Design the tyre for the driven wheels of a robotic mower. There are two per machine and 300 machines a year, so 600 tyres.

The axle runs 180 mm above the ground. The wheel's rim is glass-filled nylon, with a slightly conical seat 60 mm wide: 330 mm in diameter at the inner side, 328 mm at the outer. A lip 4 mm high closes the inner side; the outer side is open.

Each wheel carries at most 180 N and drives with up to 22 N·m. It must grip wet grass on 25% slopes without cutting the turf, and it turns on the spot often. Speed is walking pace. Expect sun, rain and wet clippings for years.

At walking pace and 180 N there is no need for air, so this is a solid ring of natural rubber, bonded to the rim. Plain natural rubber cracks in sun and ozone, so order a black tyre compound, with carbon black, antiozonant and wax. At 22 N·m the bond carries 134 N over some 62,000 mm², which is next to nothing. But the wax comes to the surface and keeps glue from holding, so roughen the bore and wipe it with solvent just before bonding.

The axle height fixes the diameter at 360 mm. The bore follows the cone, so the tyre slides on from the open side and stops at the lip.

For grip I cut 30 notches into each edge, 16 mm wide, 25 mm long and about 4 mm deep. The two rows are offset by half a pitch, so a lug on one side faces a notch on the other. A plain band 10 mm wide stays in the middle, and at least 10 mm of rubber remains under the notches.

The tread is 2 mm larger in diameter at its middle than at its edges. The mould parts there, and the notches taper, so both halves draw off sideways.

CAD program (CadQuery, mm):

```python
"""Tyre. Z is the wheel's axis and points outward from the mower; the seat's inner side, at the lip, is at z = 30."""

import cadquery as cq

WHEEL_D = 360
TYRE_FROM = 30
TYRE_TO = 90
SEAT_DS = (330, 328)
TYRE = [(SEAT_DS[0], TYRE_FROM), (WHEEL_D - 2, TYRE_FROM, 3), (WHEEL_D, (TYRE_FROM + TYRE_TO) / 2), (WHEEL_D - 2, TYRE_TO, 3), (SEAT_DS[1], TYRE_TO)]
LUGS, NOTCH_W, NOTCH_L, NOTCH_DEEP = 30, 16, 25, 5


def corners(outline):
    """The (radius, z) corners of a turned outline, its chamfers cut."""
    spots, out = [cq.Vector(c[0] / 2, c[1]) for c in outline], []
    for k, corner in enumerate(outline):
        if len(corner) == 2:
            out.append(spots[k])
        else:
            out += [spots[k] + (spots[(k + step) % len(spots)] - spots[k]).normalized() * corner[2] for step in (-1, 1)]
    return [(round(p.x, 4), round(p.y, 4)) for p in out]


tyre = cq.Workplane("XZ").polyline(corners(TYRE)).close().revolve(360, (0, 0), (0, 1))

for face, way, start in ((TYRE_FROM, 1, 0), (TYRE_TO, -1, 180 / LUGS)):
    notches = (
        cq.Workplane("XY", origin=(0, 0, face))
        .polarArray(WHEEL_D / 2, start, 360, LUGS)
        .rect(2 * NOTCH_DEEP, NOTCH_W)
        .extrude(way * NOTCH_L, taper=1.5)
    )
    tyre = tyre.cut(notches)

result = tyre
```
